The left ear gives our toy robot its outline: it should sweep up and back from the side of the head. It is also the highest point, so it takes the knock if the robot lands on its head, and must not be sharp or snap.

It sits on a round, flat seat of 14.5 mm radius. In the seat's centre is an open recess, 6.8 mm across at the mouth, which narrows by a step 6.2 mm down; the ear should cover it. A second hole, 2.2 mm across, lies 8.5 mm above and goes right through the seat's 1.8 mm wall. Beyond the seat the skull falls away: its wall is about 7 mm lower at 17 mm above the centre and 9.5 mm lower at 21 mm above.

The ear may rise 50 mm above the centre. It is pressed on without tools or glue. 50,000 a year.

A stiff fin at the highest point could break or hurt, so the ear is soft: injection moulded TPU that bends under a knock and comes back.

A disc of 13.5 mm radius and 6.6 mm height covers the seat to within 1 mm of its edge, with a shallow dome sunk in its face. From it a broad fin sweeps up and back, to about 38 mm from the disc's centre. The fin's face falls away toward its tip, from 6.6 mm to about 3 mm above the seat, and its outer edges are rounded. With its back, the fin is still about 10 mm deep near the tip.

A barbed plug, 7.2 mm over the barbs, presses into the recess and closes it. It is hollow, so the barbs give as they go in and can be stripped off the mould. One round plug would let the ear turn, so a small peg enters the upper hole and sets the fin's angle.

The skull falls away behind the disc. The fin's back fills that space and follows the skull with 0.25 mm of play, which supports it against a push from outside. Disc and fin are cored from behind; the disc's wall is about 1.6 mm.

The model, in build123d:

```python
"""Ear left. The origin is the centre of its seat: x runs back, y up and z out from the head.

The skull's figures are in the head's own axes: x to the left, y back and z up.
"""

import math
from functools import cache
from build123d import *

SIDE, FRONT, PLAN = Plane.YZ, Plane.XZ, Plane.XY  # sketches read (y, z), (x, z) and (x, y)
LEFT = (1, 0, 0)
ASTERN = (0, 1, 0)
STANDING = (Align.CENTER, Align.CENTER, Align.MIN)
WALL = 1.8
DRAFT = 1.5  # outer faces
RIB_DRAFT = 0.6  # ribs, bosses and bores
PLAY = 0.25  # between the fin's back and the skull
BARB = 0.25  # how far a soft plug's barbs stand over its hole
COLLAR_Z = 213
HEAD = Location((0, -41, 240), (4, 0, 0))  # it nods a little
HEAD_BLOCKS = (
    ((0, 0, 23.6), (0, 24, 28.4), (0, 52, 28.4), (0, 70, 25), (0, 70, -12), (0, 52, -24), (0, 0, -29.6),
     (22, 0, 23), (22, 24, 27.4), (22, 52, 27.4), (29, 0, 20.6), (29, 24, 25.2), (29, 52, 25.2), (26, 69, 22),
     (34, 0, 12), (35.5, 24, 15), (35.5, 50, 15), (34, 0, -17), (35.5, 24, -13), (35, 48, -11), (28, 68, -6), (18, 0, -29), (20, 50, -23)),  # skull
    ((0, 60, 25), (0, 92, 22), (0, 100, 16), (0, 102, 3), (0, 80, -9), (0, 60, -10),
     (22, 60, 24), (22, 90, 21), (26, 61, 19), (26, 97, 15), (26, 100, 3), (25, 79, -8), (26, 61, -8)),  # tail
)
EAR, EAR_R, EAR_X = (34, 4), 13.5, 38.5
EAR_H, EAR_DRAFT, EAR_ROUND, EAR_DISH = 6.6, 2, 2.4, 10.2  # the disc's height, its side's lean, its edge's radius, and the radius of its sunk dome
FIN_BLEND, FIN_REAR, FIN_TIP = (20, -41), 13.6, (2.6, 162)  # from the disc's rear: a blend and the tip as radius and angle, and the straight between them
FIN_WAY, FIN_FALL, FIN_TIP_H = 43, (2, 39.5), 2.6
FIN_BACK = ((9, 0), (28, 0), (26.4, -6.6), (21, -9.2), (9.4, -9.2))  # the part that lies on the skull: up, and out from the disc's seat
FIN_POCKET = ((5, 13.2), (15.6, 19.4), (20.6, 19.4), (11.2, 8.6))  # cores it
EAR_SEAT, EAR_KEY = 6.7, (34, 12.5)
NECK_BARREL, NECK_R, NECK_W = (21, 215), 12, 10


def both(points):
    """The points and their mirror images across the middle."""
    return (*points, *((-p[0], *p[1:]) for p in reversed(points)))


def rect(u0, u1, v0, v1):
    return ((u0, v0), (u1, v0), (u1, v1), (u0, v1))


def shrunk(outline, by):
    """The outline with every side moved in."""
    points = [Vector(p) for p in outline]
    turn = math.copysign(90, sum(a.cross(b).Z for a, b in zip(points, points[1:] + points[:1])))
    inward = [(b - a).normalized().rotate(Axis.Z, turn) for a, b in zip(points, points[1:] + points[:1])]
    return [tuple(p + (m + n) * by / (1 + m.dot(n)))[:2] for p, m, n in zip(points, inward[-1:] + inward, inward)]


def slope(length, draft):
    return abs(length) * math.tan(math.radians(draft))


def prism(plane, start, end, outline, draft=0):
    """An outline extruded from one offset of the plane to another; draft narrows it toward the end."""
    with BuildPart() as feature:
        with BuildSketch(plane.offset(start)):
            Polygon(*outline, align=None)
        if draft:
            with BuildSketch(plane.offset(end)):
                Polygon(*shrunk(outline, slope(end - start, draft)), align=None)
            loft(ruled=True)
        else:
            extrude(amount=end - start, dir=plane.z_dir)
    return feature.solid()


def peg(plane, start, end, at, d, draft=0):
    """A round post or hole from one offset of the plane to another; draft narrows it toward the end."""
    foot = Plane(plane.from_local_coords((*at, start)), plane.x_dir, plane.z_dir * math.copysign(1, end - start))
    with BuildPart() as feature:
        with Locations(foot):
            if draft:
                Cone(d / 2, d / 2 - slope(end - start, draft), abs(end - start), align=STANDING)
            else:
                Cylinder(d / 2, abs(end - start), align=STANDING)
    return feature.solid()


def barbs(hole, count=3, pitch=1.8):
    """The outside of a soft plug, as (radius, height) from its tip up to z = 0."""
    neck, crest = hole / 2 - 0.15, hole / 2 + BARB
    tooth = ((neck, -0.3), (crest, 0.3), (crest, 1.2), (neck, 1.4))
    return [(r, z - k * pitch) for k in range(count, 0, -1) for r, z in tooth] + [(neck, 0)]


def turned(profile, plane=PLAN, arc=360):
    """A profile of (radius, height) revolved about the plane's normal."""
    with BuildPart() as feature:
        with BuildSketch(Plane(plane.origin, plane.x_dir, -plane.y_dir)):
            Polygon(*profile, align=None)
        revolve(axis=Axis(plane.origin, plane.z_dir), revolution_arc=arc)
    return feature.solid()


def fused(solids):
    first, *rest = solids
    return first.fuse(*rest).clean() if rest else first


def tangents(circles):
    """Directions from each circle's centre to the point where a belt leaves it, taken anticlockwise."""
    pairs = zip(circles, circles[1:] + circles[:1])
    return [math.atan2(b[1] - a[1], b[0] - a[0]) - math.acos((a[2] - b[2]) / math.dist(a[:2], b[:2])) for a, b in pairs]


def belt_line(plane, at, circles, grow=0):
    """The taut line round circles (u, v, radius)."""
    ways, edges = tangents(circles), []

    def spot(circle, way):
        return plane.from_local_coords((circle[0] + (circle[2] + grow) * math.cos(way), circle[1] + (circle[2] + grow) * math.sin(way), at))

    for k, circle in enumerate(circles):
        come, go = ways[k - 1], ways[k]
        edges.append(Edge.make_three_point_arc(spot(circle, come), spot(circle, come + (go - come) % math.tau / 2), spot(circle, go)))
        edges.append(Edge.make_line(spot(circle, go), spot(circles[(k + 1) % len(circles)], go)))
    return Wire(edges)


def lobed(plane, circles, *rows):
    """A body round circles, lofted through rows of (offset, growth)."""
    return Solid.make_loft([belt_line(plane, at, circles, grow) for at, grow in rows], ruled=True)


@cache
def facet_planes(corners, pull, mirrored):
    """The facets over a block's corners, each with draft along the pull; its back reaches into what it stands on."""
    pull, normals, lean = Vector(pull), [], math.radians(DRAFT)
    corners = both(corners) if mirrored else corners
    with BuildPart() as hull:
        ConvexPolyhedron(corners)
    for face in sorted(hull.faces(), key=lambda f: (-round(f.area, 2), round(f.center().Y, 2), round(f.center().Z, 2))):
        n = face.normal_at()
        if mirrored:
            n = Vector(abs(n.X) * (abs(n.X) > 0.04), n.Y, n.Z).normalized()
        if -0.6 < n.dot(pull) < math.sin(lean):
            n = (n - pull * n.dot(pull)).normalized() * math.cos(lean) + pull * math.sin(lean)
        if all(n.get_angle(m) > 7 for m in normals):
            normals.append(n)
    normals += [Vector(-n.X, n.Y, n.Z) for n in normals if mirrored and n.X]
    return [(n, max(n.dot(Vector(c)) for c in corners) + 2 * WALL * (n.dot(pull) <= -0.6)) for n in normals]


def facets(corners, pull, inset=0, mirrored=False):
    """A faceted block: a blank with one cut for each facet, all moved in by inset."""
    block = Solid.make_box(800, 800, 800, Plane((-400, -400, -400)))
    for normal, distance in facet_planes(corners, pull, mirrored):
        block = block.split(Plane(normal * (distance - inset), z_dir=normal), Keep.BOTTOM)
    return block


def mounted(plane, offset, at, turn=0, way=1):
    """The place of a round piece whose z lies along the plane's normal, or against it."""
    return Location(plane) * Pos(*at, offset) * Rot(0, 0, turn) * Rot(90 - 90 * way, 0, 0)


@cache
def head_body(inset=0):
    barrel = HEAD.inverse() * lobed(SIDE, ((*NECK_BARREL, NECK_R), (NECK_BARREL[0] - 12, NECK_BARREL[1] + 14, NECK_R)), (-4, 0.1 - inset), (NECK_W - 1.5 - inset * 0.4, -0.3 - inset), (NECK_W - inset, -1.8 - inset * 0.4))
    barrel = barrel & HEAD.inverse() * prism(SIDE, -5, 12, rect(-20, 60, COLLAR_Z + 0.1 + inset, 260), RIB_DRAFT)
    ring = turned(((0, 25), (EAR_R + 3.2 - inset, 25), (EAR_R + 2.6 - inset, EAR_X - 1.8 - inset), (EAR_R + 1.2 - inset, EAR_X - 1.6 - inset), (EAR_R + 1 - inset, EAR_X - inset), (0, EAR_X - inset)), Plane((0, *EAR), ASTERN, LEFT))
    return fused([*(facets(block, LEFT, inset) for block in HEAD_BLOCKS), barrel, ring])


def ear_outline():
    """The disc, and the fin that flows out of it."""
    with BuildSketch() as outline:
        with BuildLine():
            blend = JernArc((EAR_R, 0), (0, 1), *FIN_BLEND)
            rear = PolarLine(blend @ 1, FIN_REAR, direction=blend % 1)
            tip = JernArc(rear @ 1, rear % 1, *FIN_TIP)
            front = IntersectingLine(tip @ 1, tip % 1, Edge.make_circle(EAR_R))
            ThreePointArc(front @ 1, (-EAR_R, 0), blend @ 0)
        make_face()
        fillet(outline.vertices().sort_by_distance(front @ 1)[0], 6)
    return outline.sketch


def ear_hollow(grow=0):
    return turned(((0, 4.8 + grow), (5, 4.6 + grow), (EAR_R - 2.8 + grow, 3.8 + grow), (EAR_R - 1.9 + grow, 2.8 + grow / 2), (EAR_R - 1.6 + grow, 0), (0, 0)))


along = Plane((0, 0, 0), Vector(1, 0, 0).rotate(Axis.Z, FIN_WAY), Vector(0, -1, 0).rotate(Axis.Z, FIN_WAY))
plug = barbs(EAR_SEAT)
with BuildPart() as back:
    extrude(ear_outline(), amount=-10, taper=DRAFT)
    add(prism(SIDE, 2, 40, FIN_BACK), mode=Mode.INTERSECT)
    add(mounted(SIDE, EAR_X, EAR).inverse() * head_body(-PLAY), mode=Mode.SUBTRACT)
with BuildPart() as part:
    extrude(ear_outline(), amount=EAR_H + 1, taper=EAR_DRAFT)
    with BuildSketch(along):  # the face falls away toward the fin's tip
        with BuildLine():
            level = Line((-20, EAR_H), (FIN_FALL[0], EAR_H))
            fall = TangentArc(level @ 1, (FIN_FALL[1], FIN_TIP_H), tangent=level % 1)
            Polyline(fall @ 1, (FIN_FALL[1], 10), (-20, 10), level @ 0)
        make_face()
    extrude(amount=30, both=True, mode=Mode.SUBTRACT)
    flat, falling = part.faces().filter_by(lambda face: face.normal_at().Z > 0.8)
    fillet(set(flat.edges()) ^ set(falling.edges()), EAR_ROUND)
    with BuildSketch(FRONT):
        with BuildLine():
            dome = TangentArc((0, EAR_H - 0.05), (EAR_DISH - 0.5, EAR_H - 1), tangent=(1, 0))
            Polyline(dome @ 1, (EAR_DISH, EAR_H + 1), (0, EAR_H + 1), dome @ 0)
        make_face()
    revolve(axis=Axis.Z, mode=Mode.SUBTRACT)
    add(back.part)
    add([ear_hollow(), prism(PLAN, -10, 2.8, FIN_POCKET, DRAFT)], mode=Mode.SUBTRACT)
    add(turned(((0, plug[0][1]), *plug, (EAR_SEAT / 2, 5.2), (0, 5.2))))  # plugs the seat's recess
    add(peg(PLAN, 4.4, -6, (0, 0), 3.2, -1), mode=Mode.SUBTRACT)
    add(peg(PLAN, 4.6, -1.8, tuple(Vector(EAR_KEY) - Vector(EAR))[:2], 2.2, 1))

result = part.part
```
